For a standing operator, this skin holds a laminating machine's main controls on top of a cabinet; it is 730 mm long, may stand out 190 mm from the side plate, and fits between 930 and 1,174 mm above ground. Measured from its feeder end and up the operating face from that face's lower edge, it takes a 200 × 140 mm screen at 584/96 mm (cut-out 188 × 128), a counter at 370/118 (cut-out 45 square), 22 mm devices every 60 mm from 62 to 362 at height 60 and from 62 to 302 at 120, and a legend plate with 3.5 mm tapping screws at 31 and 415, heights 33 and 151. M5 screws come through the side plate from inside at 40 and 690 mm, 1,154 mm above ground, two M10 screw tips reach its outer face at 438 and 466 mm, 1,149 mm up, and 120 consoles are needed a year.

The controls need a face that a standing person can read and reach, in a space only 244 mm high. Sloped at 53° between 1,025 and 1,174 mm, the face is 149 / sin 53° = 187 mm long. The 140 mm screen fits on it with 26 mm below and about 20 mm above.

One sheet of 1.2 mm DC01 makes the whole skin. It is laser-cut in the flat, so all openings keep their places to each other, then bent. From the slope it runs level to the side plate and ends in a 35 mm lip that lies on the plate. Below the slope it drops 42 mm and steps back 30 mm. The bend at the top of the slope has a 12 mm inside radius.

Once closed, the console can't be reached from behind. So the lip has two 6.4 mm holes for press-in M5 nuts, and the screws come from inside the machine. Two 12 mm holes clear the M10 tips, so the lip lies flat.

The model, in build123d:

```python
"""Main console.

x = 0 is its feeder end, and it runs toward -x; y = 0 is the machine's middle, with the side plate's outer face at y = -370; z = 0 is the ground.
"""

import math
from build123d import *

X, Y, Z = Vector(1, 0, 0), Vector(0, 1, 0), Vector(0, 0, 1)
CUT = Mode.SUBTRACT


def grid(us, vs, centre=(0, 0)):
    return [(centre[0] + u, centre[1] + v) for u in us for v in vs]


def about(middle, width):
    return middle - width / 2, middle + width / 2


CLINCH = {5: (6.4, 8.7, 2)}  # shank, body, height
IN, PLATE = 360, 10  # the side plates' inner faces from the middle; their thickness
OUT = IN + PLATE
TOP = 1174
DECK = 930  # top of the near cabinet
MAIN_BAY = (-730, 0)
SHEET = 1.2
FRONT = -520
SLOPE_FOOT, SLOPE_DEG = (-550, 1025), 53  # the consoles' sloping face
SLOPE_TOP_Y = SLOPE_FOOT[0] + (TOP - SLOPE_FOOT[1]) / math.tan(math.radians(SLOPE_DEG))
SLOPE = Pos(0, *SLOPE_FOOT) * Rot(SLOPE_DEG, 0, 0)  # x along the machine, y up the slope
CONSOLE_PATH = [(-OUT, TOP - 35), (-OUT, TOP), (SLOPE_TOP_Y, TOP, 12), SLOPE_FOOT, (SLOPE_FOOT[0], 983), (FRONT, 966), (FRONT, DECK)]
CONSOLE_SCREWS = grid((-2060, -1690, -690, -40), [TOP - 20])
CONTROL_HOLE = 22.3
SCREEN = (-584, 96)
SCREEN_CUT = (188, 128)
MAIN_LEGEND = ((-423, -23), (25, 159))
COLUMNS, ROWS = [-362 + 60 * k for k in range(6)], (120, 60)
COUNTER = (COLUMNS[0] - 8, ROWS[0] - 2)
MAIN_CONTROLS = {**dict(zip(grid(COLUMNS[1:], ROWS[:1]), ("Black", "Black", "Green", "White lamp", "Green lamp"))),
                 **dict(zip(grid(COLUMNS, ROWS[1:]), ("Selector", "Black", "Black", "Red", "Stop", "Selector")))}
UPRIGHT_X = -452
UPRIGHT_SCREWS = grid(about(UPRIGHT_X, 28), [1149])
PLANES = {"x": Plane.YZ, "y": Plane.XZ, "z": Plane.XY}  # sketches are in (y, z), (x, z) and (x, y)
AXES = {"x": X, "y": Y, "z": Z}


def on(at, way=Z, x=None):
    """A place at a point, with its own z along way."""
    way = Vector(way)
    return Location(Plane(at, x or (Y if abs(way.X) > 0.01 else X), way))


def at_y(y, points):
    return [(x, y, z) for x, z in points]


def outline(corners):
    """A sketch inside corners (u, v) or (u, v, radius)."""
    points, turns, edges = [Vector(*c[:2]) for c in corners], [], []
    for k, (point, corner) in enumerate(zip(points, corners)):
        radius = corner[2] if len(corner) > 2 else 0
        if not radius:
            turns.append([point])
            continue
        back, ahead = (points[k - 1] - point).normalized(), (points[(k + 1) % len(points)] - point).normalized()
        half = math.acos(back.dot(ahead)) / 2
        reach, rise = radius / math.tan(half), radius / math.sin(half) - radius
        turns.append([point + back * reach, point + (back + ahead).normalized() * rise, point + ahead * reach])
    for turn, following in zip(turns, turns[1:] + turns[:1]):
        if len(turn) == 3:
            edges.append(Edge.make_three_point_arc(*turn))
        if (following[0] - turn[-1]).length > 1e-6:
            edges.append(Edge.make_line(turn[-1], following[0]))
    return Face(Wire(edges))


def sheet_faces(path, t, radius=None):
    """Both faces of a folded sheet's section. The metal lies left of the path; a corner's third number is its own inside radius."""
    points = [Vector(*p[:2]) for p in path]
    lefts = [Z.cross(b - a).normalized() for a, b in zip(points, points[1:])]
    this, other = [], []
    for k, (point, corner) in enumerate(zip(points, path)):
        before, after = lefts[max(k - 1, 0)], lefts[min(k, len(lefts) - 1)]
        across = point + (before + after) * (t / (1 + before.dot(after)))
        inside, turn = corner[2] if len(corner) > 2 else radius or t, before.cross(after).Z
        radii = (0, 0) if abs(turn) < 1e-9 else (inside + t, inside) if turn > 0 else (inside, inside + t)
        this.append((point.X, point.Y, radii[0]))
        other.append((across.X, across.Y, radii[1]))
    return this, other


def folded(path, t, radius=None):
    this, other = sheet_faces(path, t, radius)
    return outline(this + other[::-1])


def slab(sketch, axis, span, mode=Mode.ADD):
    """Extrudes a sketch along an axis, over span."""
    extrude(Pos(AXES[axis] * min(span)) * (PLANES[axis] * sketch), amount=abs(span[1] - span[0]), dir=AXES[axis], mode=mode)


def rods(d, starts, way, length, mode=Mode.ADD):
    with Locations(*[on(start, way) for start in starts]):
        Cylinder(d / 2, length, align=(Align.CENTER, Align.CENTER, Align.MIN), mode=mode)


def holes(d, mouths, way, depth):
    rods(d, mouths, way, depth, CUT)


def legend_screws(legend):
    us, vs = legend
    return grid((us[0] + 8, us[1] - 8), (vs[0] + 8, vs[1] - 8))


def slope_holes(d, points):
    with Locations(*[SLOPE * Pos(*p) for p in points]):
        Cylinder(d / 2, 10, mode=CUT)


def console(bay, legend, controls):
    slab(folded(CONSOLE_PATH, SHEET), "x", bay)
    slope_holes(CONTROL_HOLE, controls)
    slope_holes(2.8, legend_screws(legend))
    holes(CLINCH[5][0], at_y(-OUT, [p for p in CONSOLE_SCREWS if bay[0] < p[0] < bay[1]]), -Y, SHEET)


with BuildPart() as skin:
    console(MAIN_BAY, MAIN_LEGEND, MAIN_CONTROLS)
    for centre, size in ((SCREEN, SCREEN_CUT), (COUNTER, (45, 45))):
        with Locations(SLOPE * Pos(*centre)):
            Box(*size, 10, mode=CUT)
    holes(12, at_y(-OUT, UPRIGHT_SCREWS), -Y, SHEET)  # room for the tips of the two M10 screws

result = skin.part
```
